Both legs of a toy robot must swing together with a lock wheel that sits between them. This part joins the three. All distances are from the toy's centre plane.
- Lock wheel: pressed on at the centre, hub reaching 15.2 mm each way.
- Two walls, 15.5 to 17.7 mm out on each side, have round 9.7 mm holes that the part is pushed through and rests in until the legs are on.
- Legs: pushed on from both ends, with sockets from 42 to 62 mm. Wheel and leg sockets will be shaped to suit this part.
- An M3 x 12 screw, its head seated at 66.8 mm, draws each leg home.
- Torque: 1.5 N m in use, possibly all through one leg. Wheel and leg may then twist apart by half a degree at most. A push in the wrong place can put 5 N m on each leg at once, which must not break the part.
- 60,000 a year, with a saw, a drill and a hand press.

A round shaft would need flats or cross pins to carry torque. Drawn hexagon bar has its drive faces already, so the shop only saws it to 124 mm, then drills and taps the ends.

Eight millimetres across flats is 9.24 mm over the corners, which passes the 9.7 mm holes. At 5 N m the shear stress is about 52 MPa. The moulded sockets need draft, so they grip the bar only near their floors: the wheel's at the centre plane, the legs' at the bar's ends. Over those 62 mm, 1.5 N m twists the bar by about 0.43 degrees, which leaves only 0.07 of the half degree allowed for give in the sockets. That is 0.006 mm at the bar's corners, and two plastic sockets that grip over a few millimetres will give more. Aluminium 6061-T6 is strong enough, and easy to saw and tap, but it misses the half degree. The bar must be free-cutting steel, three times as stiff: it twists by about 0.14 degrees and leaves 0.36 for the sockets, at 35 g more. Whether they keep within that must be measured at 1.5 N m on the first mouldings.

Each end has an M3 thread 10 mm deep in a 12 mm hole. The screw enters by 7.2 mm, so it pulls the leg down before it can bottom.

The model, in build123d:

```python
"""Hip shaft. Hexagon bar, tapped M3 at both ends."""

from math import atan2, cos, degrees, radians, sin, tan
from build123d import *

DRAFT = 1
HEX_AF = 8
SHAFT_END = 62
SHAFT_THREAD, SHAFT_DRILL = (3, 10), (2.5, 12)  # diameter and depth
SIDE = Plane.YZ


def turned(point, centre, angle):
    u, v, a = point[0] - centre[0], point[1] - centre[1], radians(angle)
    return centre[0] + u * cos(a) - v * sin(a), centre[1] + u * sin(a) + v * cos(a)


def shifted(points, by, closed=False):
    """The line that runs alongside, so far to the left."""
    count, result = len(points), []
    for i, p in enumerate(points):
        before = points[i - 1] if i or closed else None
        after = points[(i + 1) % count] if i < count - 1 or closed else None
        ways = [atan2(b[1] - a[1], b[0] - a[0]) for a, b in ((before, p), (p, after)) if a and b]
        bend = atan2(sin(ways[-1] - ways[0]), cos(ways[-1] - ways[0]))
        reach, way = by / cos(bend / 2), ways[0] + bend / 2
        radius = max(p[2] - (by if bend > 0 else -by), 0.5) if len(p) > 2 and p[2] else 0
        result.append((p[0] - reach * sin(way), p[1] + reach * cos(way), radius))
    return result


def hexagon(centre, flats):
    return [turned((centre[0] + flats / 2 / cos(radians(30)), centre[1]), centre, a) for a in range(0, 360, 60)]


def sketch(plane, outline, inset=0):
    with BuildSketch(plane) as drawn:
        if isinstance(outline, tuple):
            with Locations(outline[:2]):
                Circle(outline[2] / 2 - inset)
        else:
            area = sum(a[0] * b[1] - b[0] * a[1] for a, b in zip(outline, outline[1:] + outline[:1]))
            corners = shifted(outline if area > 0 else outline[::-1], inset, closed=True)
            Polygon(*[c[:2] for c in corners], align=None)
            for u, v, radius in corners:
                if radius:
                    fillet(drawn.vertices().sort_by_distance((u, v, 0))[0], radius)
    return drawn.sketch


def drafted(plane, start, end, outline, taper, inset):
    way = plane.z_dir * (1 if end > start else -1)
    solid = extrude(sketch(plane.offset(start), outline, inset), abs(end - start), dir=way, mode=Mode.PRIVATE).solid()
    sides = [f for f in solid.faces() if abs(f.normal_at().dot(way)) < 0.5]
    return solid.draft(sides, Plane(plane.offset(start).origin, z_dir=way), taper) if taper else solid


def pad(plane, start, end, *outlines, taper=DRAFT, inset=0, edge=None, mode=Mode.ADD):
    """Extrudes outlines from start to end, narrowing by the draft; edge = (height, width) bevels the far end."""
    knee = end - edge[0] * (1 if end > start else -1) if edge else end
    solids = []
    for outline in outlines:
        solid = drafted(plane, start, knee, outline, taper, inset)
        if edge:
            solid = solid.fuse(drafted(plane, knee, end, outline, degrees(atan2(edge[1], edge[0])), inset + abs(knee - start) * tan(radians(taper))))
        solids.append(solid)
    add(solids, mode=mode)


with BuildPart() as piece:
    pad(SIDE, 0, SHAFT_END, hexagon((0, 0), HEX_AF), taper=0)
    with Locations(SIDE.offset(SHAFT_END)):
        Hole(SHAFT_DRILL[0] / 2, SHAFT_DRILL[1])
        Hole(SHAFT_THREAD[0] / 2, SHAFT_THREAD[1])
    mirror(about=SIDE)

result = piece.part
```
